Small brushed motors, 8.5 mm in diameter and 20 mm long, must be held upright in the arms of a light quadcopter, their lower ends 4.3 mm above the floor. Please design what holds them. It should keep their vibration out of the plate, which carries a gyro, and it is also what the aircraft lands on.

The plate is 1.6 mm thick with a 10.4 mm hole on the motor's axis, and its underside is 14.9 mm above the floor. Below the plate a propeller guard leaves a 13.6 mm bore round you, and it must slide off downward past you. On top of the plate, the head of the guard's screw comes within 7.2 mm of the motor's axis.

The motor pulls up with 0.34 N and twists with about 4 mN m at stall. With its propeller it weighs 5.5 g, and it hovers at 14,600 rpm. Two 0.6 mm leads leave its lower end and run toward the aircraft's centre, under the arm. They end in a plug about 4 x 3 mm, which has to pass when an owner changes a motor by hand. We need 40,000 a year.

Isolation, landing and fitting by hand all point to rubber, so this is one TPE moulding: a grommet with a cup below it. Two side halves of the mould form the groove, and a pin from each end forms the bore.

The groove is 10.6 mm across in the 10.4 mm hole. Above it is a 14.4 mm flange, which just touches the head of the guard's screw and, being rubber, gives way to it. Below it is a 12.4 mm bead, sloped underneath so that it can be pushed through the hole from above, and it still clears the guard's bore.

The bore is 8.3 mm, 0.2 mm under the can, and grips 14.5 mm of its length. With a rubber modulus of 4 MPa and friction of 0.5, that holds about 4 N, well over the thrust, and about 17 mN m.

Vibration is only partly kept out. Between can and plate the wall is squeezed to 0.95 mm over a height of 1.6 mm, which makes it at least π x 4.7 x 1.6 x 4 / 0.95 = 100 N/mm stiff sideways. On that, 5.5 g resonates near 700 Hz, so only what lies above about 1000 Hz is held back, such as the brushes' buzz. The shake once a turn, 240 Hz in hover, reaches the plate in full. To hold it back, the rubber would have to be some 16 times softer, too soft to hold the motor upright, and its grip would fall to 4 / 16 = 0.25 N, less than the thrust. Hollowing the wall instead would bring the resonance down to about 240 / 1.4 = 170 Hz, which is where the motor turns at half its hover thrust, and a wall softer still would let it lean. So the need to keep vibration out of the plate is not met in hover, and there is no sound cure for that within a 10.4 mm hole. The propellers must therefore be balanced, and the gyro's low-pass filter set to about 100 Hz, before the aircraft flies. The lead engineer has to choose whether to accept the shake in the plate on those terms, or to have the gyro's board put on soft mounts of its own as well.

The can rests on a ledge 4.3 mm above the floor. A 7 mm opening under it lets the plug through, and a 1.8 mm notch in the foot then takes the leads.

The model, in CadQuery:

```python
"""Motor holder. A rubber grommet with a cup below it, which is also the landing foot."""

import cadquery as cq

SIDES = (-1, 1)
FRAME_Z, FRAME_T = 14.9, 1.6
DECK_Z = FRAME_Z + FRAME_T
MOTOR_Z = 4.3
HOLDER_BORE, HOLDER_D, HOLDER_FOOT_D, HOLDER_VENT_D = 8.3, 10.6, 11, 7
HOLDER_FLANGE_D, HOLDER_FLANGE_T, HOLDER_BEAD_D, HOLDER_TOP, HOLDER_LEAD_IN = 14.4, 1.3, 12.4, 19.2, 0.4
HOLDER_WINDOW_AT, HOLDER_WINDOW_W, HOLDER_WINDOW_Z = 2.7, 1.8, (2.4, 6.6)
HOLDER_NOTCH_W, HOLDER_NOTCH_H = 1.8, 3.4  # for the leads

bore, wall, foot, flange, bead = (d / 2 for d in (HOLDER_BORE, HOLDER_D, HOLDER_FOOT_D, HOLDER_FLANGE_D, HOLDER_BEAD_D))
flange_top, lead_in = DECK_Z + HOLDER_FLANGE_T, HOLDER_LEAD_IN
holder = (
    cq.Workplane("XZ")
    .polyline([(HOLDER_VENT_D / 2, 0), (foot, 0), (foot, 1.2), (wall - 0.4, 2.6), (wall, MOTOR_Z),
               (wall, FRAME_Z - 2.4), (bead, FRAME_Z - 0.8), (bead, FRAME_Z), (wall, FRAME_Z),
               (wall, DECK_Z), (flange, DECK_Z), (flange, flange_top), (wall + 0.4, flange_top), (wall, HOLDER_TOP),
               (bore + lead_in, HOLDER_TOP), (bore, HOLDER_TOP - lead_in), (bore, MOTOR_Z), (HOLDER_VENT_D / 2, MOTOR_Z)])
    .close()
    .revolve(360, (0, 0), (0, 1))
    .edges("%CIRCLE")
    .filter(lambda e: (round(e.radius(), 2), round(e.Center().z, 2)) in ((foot, 0), (flange, round(flange_top, 2))))
    .fillet(0.7)
)

low, high = HOLDER_WINDOW_Z
windows = (
    cq.Workplane("YZ")
    .pushPoints([(side * HOLDER_WINDOW_AT, (low + high) / 2) for side in SIDES])
    .rect(HOLDER_WINDOW_W, high - low)
    .extrude(HOLDER_FOOT_D, both=True)
    .edges("|X")
    .fillet(0.5)
)

# The motor's plug goes down through the foot, and its leads are then laid into this notch.
notch = cq.Workplane("YZ").slot2D(2 * HOLDER_NOTCH_H, HOLDER_NOTCH_W, 90).extrude(-HOLDER_FOOT_D)

result = holder.cut(windows).cut(notch)
```
